- Rim round the mouth of a vacuum oven's chamber, on which the door's silicone gasket lies.
- Datum: edge of the chamber's opening, 300 x 270 mm with R20 corners; distances outward from it.
- Chamber: stainless 304 walls, 2.5 thick, whose front ends meet the rim's back.
- Gasket: its bead presses on the front face from 1 to 11. It also hooks round the outer edge and needs 8 mm of free back face outside the wall.
- Casing: on assembly its opening, 327 x 297 with R33.5 corners, passes over the rim.
- Load: the atmosphere presses the glass door on the gasket with 0.101 x 336 x 306 = 10,400 N. Its silicone should press the rim with no more than 1 MPa.
- Vacuum, water and ethanol vapour; take the walls' proof stress as 104 MPa when hot.
- Shelves slide through the opening.
- Yearly need: 2,000.

The bare wall ends are too narrow to seat a gasket. Over 2.5 mm, the 10,400 N would press the silicone with 10,400 / (1,114 x 2.5) = 3.7 MPa. On a bead 10 mm wide it is 10,400 / (1,143 x 10) = 0.9 MPa.

I make the rim 12 mm wide. Of its back, 2.5 mm meets the wall, 8 mm takes the gasket's hook and 1.5 mm is left between them. Outside it measures 324 x 294 mm with R32 corners, so the casing passes with 1.5 mm all round.

The part outside the wall bends under the bead. At 3 mm thick it sees 6 x 0.91 x 8.5² / 2 / 3² = 22 MPa, well below 104.

It is a flat ring, laser cut in one piece from 304 like the walls. No seam crosses the sealing face, as it is welded to the walls from inside. Its edges are brushed round to spare the gasket.

The model, in FreeCAD:

```python
"""Chamber flange. Spreads the glass's load over the gasket's bead. Welded to the walls from inside, so that no seam crosses its face. Origin: middle of the opening, on the front face; z points to the chamber's back"""

import FreeCAD as App
import Part
from FreeCAD import Vector

ROOM_W = 300
ROOM_H = 270
ROOM_R = 20
FLANGE_W = 12
FLANGE_T = 3


def mouth(beyond=0):
    """The chamber's opening, grown by so much all round."""
    w = ROOM_W + 2 * beyond
    h = ROOM_H + 2 * beyond
    block = Part.makeBox(w, h, FLANGE_T, Vector(-w / 2, -h / 2, 0))
    corners = [e for e in block.Edges if e.BoundBox.ZLength > FLANGE_T / 2]
    return block.makeFillet(ROOM_R + beyond, corners)


flange = mouth(FLANGE_W).cut(mouth())

result = flange
Part.show(result)
```
